- Job: roof of a drone's hull, on which a battery pack sits. The pack's flat underside is only 0.5 mm above it.
- Datum: hull centre, x left, y to the tail, mm. The hull is 138 square.
- Corner blocks on the diagonals: a 3 mm dowel at radius 80.5, M2 threads 7.5 either side of it, 45-degree shoulders from radius 86.3. Block faces at ±54.5.
- More M2 threads below: (±11, ±64.5) and (±7.5, -8.5).
- Four latch studs at (±57, ±37), 5 mm thick where they pass through, slide 2.4 toward the nose. Their 10 mm collars rest on top.
- A 10.5 x 22 connector comes up at (-57, 0). Pack guides are screwed on from below with M3 at (-57, 22) and (57, -22). Stuck on top are a foam seal, 2.75 wide, close round the connector, and four foam pads for the pack at (±57, ±22).
- Load: the aircraft is carried by its pack, and the latch then pulls up with 55 N when jerked.
- Drizzle; 150 a year.

With the pack 0.5 mm above, no screw head may stand proud, and that fixes the thickness. An M2 countersink is 1.04 mm deep, so 1 mm sheet would be cut right through. I take 1.5 mm 6061 aluminium, cut by laser, with 14 countersinks made in a jig.

Four dowel holes, drilled to 3.1 mm, place the deck on the blocks; the screws only hold it down.

Each stud gets a slot 7.4 x 5.4 mm: its 5 mm shoulder plus the 2.4 mm travel, and 0.2 mm a side. At either end of the travel the collar still covers the slot, by 0.1 mm at the tightest place, so drizzle has no open way in.

The connector's window is 11 x 22.5 mm, 0.25 mm clear all round. The corners step in to radius 86.0 and fit inside the blocks' shoulders.

The model, in build123d:

```python
"""Deck."""

import math
from functools import cache
from build123d import *

CLEAR = {2: 2.4, 2.5: 2.9, 3: 3.4, 4: 4.5}  # clearance holes, by thread
SUNK = 2.24  # ISO 10642 head, in diameters
DOWEL_D = 3
DOWEL_HOLE = 3.1
ARM_ANGLES = (225, 135, 45, 315)  # front right, rear right, rear left, front left
ARM_ROOT_R = 66.5
ROOT_NOSE = 2
HULL = 69
DECK_T = 1.5
WALL_T = 1.5
SEAM = 0.25
PLATE_FILLET = 1
POST_EDGE = 54.5
BLOCK_SCREW_R = 80.5
BLOCK_SCREW_V = 7.5
TIE = (28, 6, 16)
TIE_SCREW_X = 11
DOCK_X = 57  # connector, guides, pads and studs stand in two rows, under the pack's ends
CONNECTOR = (10.5, 22)
GUIDE_Y = 22
STUD_Y = 37
LATCH_TRAVEL = 2.4
STUD_SHOULDER_D = 5
STUD_SLOT_W = 5.4
LATCH_BAR_W = 4.5
LATCH_MIDDLE_Y = 8
SPRING_L = 11
SEAT = (22, 6.5, 6.5)
SEAT_SCREW_X = 7.5
DOWN = (Align.CENTER, Align.CENTER, Align.MAX)
CUT = Mode.SUBTRACT


def four(x, y):
    return [(x, y), (-x, y), (-x, -y), (x, -y)]


def along_arm(r, v=0, angle=45):
    """The point r out along an arm and v to its left."""
    c, s = math.cos(math.radians(angle)), math.sin(math.radians(angle))
    return (r * c - v * s, r * s + v * c)


def both_sides(half):
    return half + [(-x, *rest) for x, *rest in reversed(half)]


def at_z(points, z):
    return [(x, y, z) for x, y in points]


def rounded(corners):
    """A polygon whose corners are (x, y) or (x, y, radius), anticlockwise."""
    with BuildSketch() as outline:
        Polygon(*[c[:2] for c in corners], align=None)
        for x, y, radius in (c for c in corners if len(c) == 3):
            fillet(outline.vertices().sort_by_distance((x, y, 0))[0], radius)
    return outline.sketch


def bore(d, depth):
    Cylinder(d / 2, depth, align=DOWN, mode=CUT)


def countersunk(d, depth):
    bore(CLEAR[d], depth)
    Cone(CLEAR[d] / 2, SUNK * d / 2, (SUNK * d - CLEAR[d]) / 2, align=DOWN, mode=CUT)


def round_the_hull(places):
    return [along_arm(r, v, a) for a in ARM_ANGLES for r, v in places]


STOP_PIN_R = ARM_ROOT_R - ROOT_NOSE - DOWEL_D / 2
BLOCK_SCREWS = round_the_hull([(BLOCK_SCREW_R, v) for v in (-BLOCK_SCREW_V, BLOCK_SCREW_V)])
STOP_PINS, FLOOR_DOWELS, DECK_DOWELS = (round_the_hull([p]) for p in ((STOP_PIN_R, 0), (BLOCK_SCREW_R, BLOCK_SCREW_V), (BLOCK_SCREW_R, 0)))
CONNECTOR_AT = (-DOCK_X, 0)
STUDS, PACK_PADS = four(DOCK_X, STUD_Y), four(DOCK_X, GUIDE_Y)
GUIDE_AT = PACK_PADS[1::2]
SPRING_Y = (LATCH_MIDDLE_Y - LATCH_BAR_W / 2 - SPRING_L, LATCH_MIDDLE_Y - LATCH_BAR_W / 2)
SEAT_SCREWS = both_sides([(SEAT_SCREW_X, SPRING_Y[0] - SEAT[1] / 2)])
LAND = HULL - WALL_T


def hull_outline():
    edge, land = POST_EDGE - SEAM, LAND - SEAM / 2
    corner = [(HULL, edge), (land, edge, PLATE_FILLET), (edge, land, PLATE_FILLET), (edge, HULL)]
    return rounded([(*along_arm(x, y, a), *r) for a in (0, 90, 180, 270) for x, y, *r in corner])


def in_hull(origin, points):
    return [(origin[0] + x, origin[1] + y) for x, y in points]


TIE_SCREWS = four(TIE_SCREW_X, LAND - TIE[1] / 2)
DECK_SCREWS = BLOCK_SCREWS + TIE_SCREWS + SEAT_SCREWS


@cache
def make_deck():
    """The hull's roof, which carries no wire. The studs' collars cover its slots, and a seal its window."""
    with BuildPart() as deck:
        with BuildSketch():
            add(hull_outline())
            with Locations(*in_hull((0, -LATCH_TRAVEL / 2), STUDS)):
                SlotOverall(STUD_SHOULDER_D + LATCH_TRAVEL, STUD_SLOT_W, rotation=90, mode=CUT)
            with Locations(CONNECTOR_AT):
                RectangleRounded(CONNECTOR[0] + 2 * SEAM, CONNECTOR[1] + 2 * SEAM, 2, mode=CUT)
            for d, points in ((CLEAR[3], GUIDE_AT), (DOWEL_HOLE, DECK_DOWELS)):
                with Locations(*points):
                    Circle(d / 2, mode=CUT)
        extrude(amount=DECK_T)
        with Locations(*at_z(DECK_SCREWS, DECK_T)):
            countersunk(2, DECK_T)
    return deck.part


result = make_deck()
```
